- Front guard of a small vision camera that pupils aim by hand.
- Datum: the back of the camera's frame, its lower edge and centre line.
- Frame: a bent channel, 59.2 wide and 38.8 high, with M3 threads in its sides at heights 3 and 35.8, 8 forward.
- Lens: 7.2 across, on the centre line at height 24.3, reaching 15.3 forward.
- Two lamps at 19 either side, height 21.8.
- Two thumb wheels, 8 in radius, centred 17.6 either side at height 34.2, worked from above; their steel covers reach 13.0 forward.
- A microphone on the centre line at height 33.5.
- Sockets open downward, up to 24.3 from the centre, 8 high, reaching up to 14.4 forward.
- Load: a 10 N push.
- Number: 3,000 a year.

The steel thumb-wheel covers set the depth. With the front face at 15.5 mm, 1.52 mm sheet leaves about 1 mm in front of them and brings the lens just inside the surface, where a flat hand does not touch it.

The shape is a channel 62.8 wide: laser-cut 5052 with two flanges bent up, and no die to pay for. Two bent channels never match exactly, so I leave 0.3 mm a side over the frame. The flanges are 7.5 deep with a rounded ear at each screw, and the four screws draw the ears in. Their 3.2 mm holes are drilled after bending, which keeps bend scatter out of their position.

Between its corners the lower edge is cut back to height 9 and above, because a socket reaches into the sheet's thickness. The upper edge is cut back for thumbs and the microphone. The lens has an 8.2 mm hole, and each lamp looks through a large window beside it.

The part in build123d (millimetres):

```python
"""Camera cover. The front lies on z = 0."""

from build123d import *

M3_CLEAR = 3.2
SHEET = 1.52
CAMERA_H, CAMERA_DEPTH, COVER_W = 38.8, 15.5, 62.8
SIDE_SCREWS, SIDE_SCREW_DEPTH, COVER_EAR_R = (3, 35.8), 8, 3
COVER_LOWER = [(26.2, 0), (26.2, 9), (13.6, 9), (10, 12.6)]
COVER_UPPER = [(26.4, CAMERA_H), (21.6, 34), (14.6, 34), (13.1, 35.5), (5.2, 35.5), (3.6, 32.3)]
COVER_WINDOW = [(5.5, 29.4), (22, 29.4), (22, 14.2), (11.6, 14.2), (5.5, 20.3)]
COVER_HOLES, COVER_HOLE_D = [(side * 12, 32.2) for side in (1, -1)], 1.8
LENS_Z = 24.3
LENS_HOLE_D = 8.2


def both_sides(half):
    """A closed outline from its +x half."""
    return [*half, *((-x, y) for x, y in reversed(half) if x)]


def channel(width, flange, thickness):
    """A bent channel as long as the camera is high: the web lies on z = 0, the flanges rise."""
    with BuildPart() as bent:
        with BuildSketch(Plane.XZ):
            with Locations((0, flange)):
                RectangleRounded(width, 2 * flange, 2 * thickness)
                RectangleRounded(width - 2 * thickness, 2 * (flange - thickness), thickness, mode=Mode.SUBTRACT)
            Rectangle(width, flange, align=(Align.CENTER, Align.MIN), mode=Mode.INTERSECT)
        extrude(amount=-CAMERA_H)
    return bent.part


def cover_side():
    """A flange of the cover: along the camera's height, and back from its front."""
    back = CAMERA_DEPTH - SIDE_SCREW_DEPTH
    with BuildSketch() as side:
        Rectangle(CAMERA_H, back, align=(Align.MIN, Align.MIN))
        with Locations(*((y, back) for y in SIDE_SCREWS)):
            Circle(COVER_EAR_R)
        fillet(side.vertices().filter_by(lambda v: abs(v.Y - back) < 0.01 and 1 < v.X < CAMERA_H - 1), 2)
    return side.sketch


back = CAMERA_DEPTH - SIDE_SCREW_DEPTH
side, bent = cover_side(), channel(COVER_W, back + COVER_EAR_R + 1, SHEET)
with BuildPart() as cover:
    add(bent)
    extrude(Plane.YZ * side, amount=COVER_W, both=True, mode=Mode.INTERSECT)
    for edge, beyond in ((COVER_LOWER, -2), (COVER_UPPER, CAMERA_H + 2)):
        with BuildSketch() as notch:
            Polygon(*both_sides([(edge[0][0], beyond), *edge]), align=None)
            fillet(notch.vertices().filter_by(lambda v: 1 < v.Y < CAMERA_H - 1), 0.8)
        extrude(amount=SHEET, dir=(0, 0, 1), mode=Mode.SUBTRACT)
    with BuildSketch() as windows:
        Polygon(*reversed(COVER_WINDOW), align=None)
        fillet(windows.vertices(), 1.2)
        mirror(about=Plane.YZ)
        with Locations((0, LENS_Z)):
            Circle(LENS_HOLE_D / 2)
        with Locations(*COVER_HOLES):
            Circle(COVER_HOLE_D / 2)
    extrude(amount=SHEET, dir=(0, 0, 1), mode=Mode.SUBTRACT)
    with BuildSketch(Plane.YZ):
        with Locations(*((y, back) for y in SIDE_SCREWS)):
            Circle(M3_CLEAR / 2)
    extrude(amount=COVER_W, both=True, mode=Mode.SUBTRACT)

result = cover.part
```
